Please design the box that keeps battery and payload board clean in the tail of a dusty-hall test rover; 20 a year.

Datum: frame's rear edge, on its floor; x forward, z up.
- Frame: M4 screws from below at x 9 and 108, y ±62; 145 free between its lips. The next box starts at x 124.
- Deck: underside at z 86, on 4 mm foam squeezed to 2.8. M4 screws at (−8, ±78), (−25, ±40), (−14, ±31) pull up 70 N together. It ends at x −33, 183 wide, corners R33.
- Pack: 57 × 70 × 39, centred at x 26, leaves downwards. Strap above (z 39) and hatch below both screw in at y ±49.
- Board: holes 40 × 92, centred at x 89.
- Leads: 16 mm grommets forward at z 53, y 0 and ±24.
- Button: 16 mm, facing aft at y 57, z 66.

The box joins a narrow body between the frame's lips to a wide, rounded tail behind it. Twenty a year do not pay for a mould, so it is printed in ASA, which stands the warmth of a closed box better than PETG.

Walls and floor are 3 mm. The body is 144 wide, to pass the 145 between the lips. The tail's rear wall tucks in by 15 towards the floor, a lean of about 19°, so it prints upright without support.

The deck's six screws enter metal inserts in pillars that run down the tail's wall; at 70 N together, each carries about 12 N. Round stops stand 2.8 above the sealing face and set the foam's squeeze, and a 1.2 mm lip surrounds the foam.

Two posts beside the pack each hold an insert at both ends: strap above, hatch below. A thin web ties each post to the side wall. The floor opening, 62 × 75, lets the pack out.

The part in CadQuery (millimetres):

```python
"""Battery box, in the rover's coordinates: the brief's datum lies at x -154, y 0, z 112."""

import cadquery as cq

SIDES = (1, -1)  # left, right
AFT = (-1, 0, 0)
TAPPING = {2.2: (4.2, 1.8, 1.7), 2.9: (5.5, 2.4, 2.3)}  # head, height, pilot hole
INSERT_HOLE = 5
INSERT_DEPTH = 9
GROMMET_HOLE = 16
GROMMET_WEB = 1.5
SHEET = 2
DECK_Z = 200
FLOOR_Z = 110
BODY_W = 183
TAIL_X = -187
TAIL_R = 33
FRAME_TOP = DECK_Z - SHEET
FRAME_REAR = TAIL_X + TAIL_R
BOX_Z = FLOOR_Z + SHEET
TAIL_SCREWS = ((-162, 78), (-179, 40), (-168, 31))
BOX_Y = 72
BOX_WALL = 3
GASKET_GAP = 2.8
PILLAR_D = 10
STOP_D = 9
BOX_RIM, BOX_FLOOR, BOARD_Z = FRAME_TOP - GASKET_GAP, BOX_Z + BOX_WALL, 121
BAY_SCREWS = ((-145, 62), (-46, 62))
BAY_FRONT, TAIL_KNEE, TAIL_TUCK = -36, 155, 15
BAY_LIP = 1.2  # stands round the deck's gasket
PASS_YS, PASS_Z = (24, 0, -24), 165  # grommets between the two boxes
SWITCH_Y = 57
PANEL_Z = 178
SWITCH_D = 16
PAYLOAD = (48, 100)
PAYLOAD_X = -65
BOARD_EDGE = 4
PACK = (57, 70, 39)
PACK_X = -128
STRAP_W = 16
STRAP_Y = 49
HATCH_HOLE = (62, 75)
HATCH_Z = BOX_Z - GASKET_GAP
STRAP_Z = HATCH_Z + PACK[2] + GASKET_GAP


def both(*points):
    """Each point on the left, then on the right."""
    return [(x, side * y) for x, y in points for side in SIDES]


def corners(size, x=0, inset=0):
    return both((x + size[0] / 2 - inset, size[1] / 2 - inset), (x - size[0] / 2 + inset, size[1] / 2 - inset))


def level(z):
    return cq.Workplane("XY", origin=(0, 0, z))


def rounds(plane, points, diameter, depth):
    """Round bosses that stand on a plane."""
    return plane.pushPoints(points).circle(diameter / 2).extrude(depth)


def holes(plane, points, diameter, depth):
    """Flat-bottomed holes that go down from a plane."""
    return rounds(plane, points, diameter, -depth)


def block(xs, ys, zs):
    centre = tuple(sum(span) / 2 for span in (xs, ys, zs))
    return cq.Workplane("XY", origin=centre).box(*[abs(b - a) for a, b in (xs, ys, zs)])


PAYLOAD_HOLES = corners(PAYLOAD, PAYLOAD_X, BOARD_EDGE)
PACK_POSTS = both((PACK_X, STRAP_Y))


def bay_plan(inset, low):
    """The battery box's plan, straight up from low to the frame's top."""
    step = FRAME_REAR - 0.5 - inset
    tail_y, box_y = BODY_W / 2 - inset, BOX_Y - inset
    zs = (low, FRAME_TOP)
    rear = (
        block((TAIL_X + inset, 0), (-tail_y, tail_y), zs)
        .edges("|Z and <X")
        .fillet(TAIL_R - inset)
        .intersect(block((2 * TAIL_X, step), (-BODY_W, BODY_W), zs))
    )
    front = block((step, BAY_FRONT - inset), (-box_y, box_y), zs).edges("|Z and >X").fillet(6 - inset)
    return rear.union(front)


def bay_body(inset, low):
    """The battery box: narrow inside the frame, and behind it the body's tail, tucked in below."""
    rear = TAIL_X + inset
    side = (
        cq.Workplane("XZ", origin=(0, BODY_W, 0))
        .polyline([
            (0, low),
            (0, FRAME_TOP),
            (rear, FRAME_TOP),
            (rear, TAIL_KNEE),
            (rear + TAIL_TUCK * (TAIL_KNEE - low) / (TAIL_KNEE - BOX_Z), low),
        ])
        .close()
        .extrude(2 * BODY_W)
        .edges(cq.selectors.NearestToPointSelector((rear, 0, TAIL_KNEE)))
        .fillet(60 - inset)
    )
    return bay_plan(inset, low).intersect(side)


tail, button = both(*TAIL_SCREWS), [(SWITCH_Y, PANEL_Z)]
bay = bay_body(0, BOX_Z).cut(bay_body(BOX_WALL, BOX_FLOOR))

pillars = cq.Sketch().push([(x - 12, y) for x, y in tail]).slot(24, PILLAR_D).reset().clean()
bay = bay.union(level(BOX_Z).placeSketch(pillars).extrude(FRAME_TOP - BOX_Z).intersect(bay_body(1, BOX_Z + 1)))
bay = bay.cut(bay_plan(BAY_LIP, BOX_RIM))  # the gasket's rebate
bay = bay.union(rounds(level(BOX_RIM), tail, STOP_D, GASKET_GAP))
bay = bay.cut(holes(level(FRAME_TOP), tail, INSERT_HOLE, INSERT_DEPTH))

# floor bosses
bay = bay.union(rounds(level(BOX_FLOOR), both(*BAY_SCREWS), PILLAR_D, INSERT_DEPTH - 1))
bay = bay.cut(holes(level(BOX_Z + INSERT_DEPTH), both(*BAY_SCREWS), INSERT_HOLE, INSERT_DEPTH))

# board bosses
bay = bay.union(rounds(level(BOX_FLOOR), PAYLOAD_HOLES, 2.2 * 2.9 + 0.6, BOARD_Z - BOX_FLOOR))
bay = bay.cut(holes(level(BOARD_Z), PAYLOAD_HOLES, TAPPING[2.9][2], BOARD_Z - BOX_Z - 1.6))

for way in SIDES:  # two posts carry the strap above and the hatch below
    bay = bay.union(
        block(
            (PACK_X - STRAP_W / 2, PACK_X + STRAP_W / 2),
            (way * (STRAP_Y - 6), way * (STRAP_Y + 6)),
            (BOX_FLOOR, STRAP_Z),
        )
    )
    bay = bay.union(
        block(
            (PACK_X - BOX_WALL / 2, PACK_X + BOX_WALL / 2),
            (way * STRAP_Y, way * (BOX_Y - 1)),
            (BOX_FLOOR, STRAP_Z),
        )
    )
bay = bay.cut(holes(level(STRAP_Z), PACK_POSTS, INSERT_HOLE, INSERT_DEPTH))
bay = bay.cut(holes(level(BOX_Z + INSERT_DEPTH), PACK_POSTS, INSERT_HOLE, INSERT_DEPTH))

hatch = (
    cq.Workplane("XY", origin=(PACK_X, 0, BOX_Z))
    .rect(*HATCH_HOLE)
    .extrude(BOX_WALL)
    .edges("|Z")
    .fillet(2)
)
bay = bay.cut(hatch)

# from the front wall's inner face, which is sunk to the grommet's groove
inside = cq.Workplane(cq.Plane((BAY_FRONT - BOX_WALL, 0, PASS_Z), (0, 1, 0), AFT))
passes = [(y, 0) for y in PASS_YS]
bay = bay.cut(holes(inside, passes, GROMMET_HOLE, BOX_WALL))
bay = bay.cut(holes(inside, passes, GROMMET_HOLE + 6, BOX_WALL - GROMMET_WEB))

# flat seats for the button's flange and its nut
outer = cq.Workplane("YZ", origin=(TAIL_X, 0, 0))
inner = cq.Workplane("YZ", origin=(TAIL_X + BOX_WALL, 0, 0))
bay = bay.union(rounds(outer, button, SWITCH_D + 7, BOX_WALL))
bay = bay.cut(rounds(inner, button, SWITCH_D + 6.5, BOX_WALL))
bay = bay.cut(rounds(outer, button, SWITCH_D + 0.4, BOX_WALL))

result = bay
```
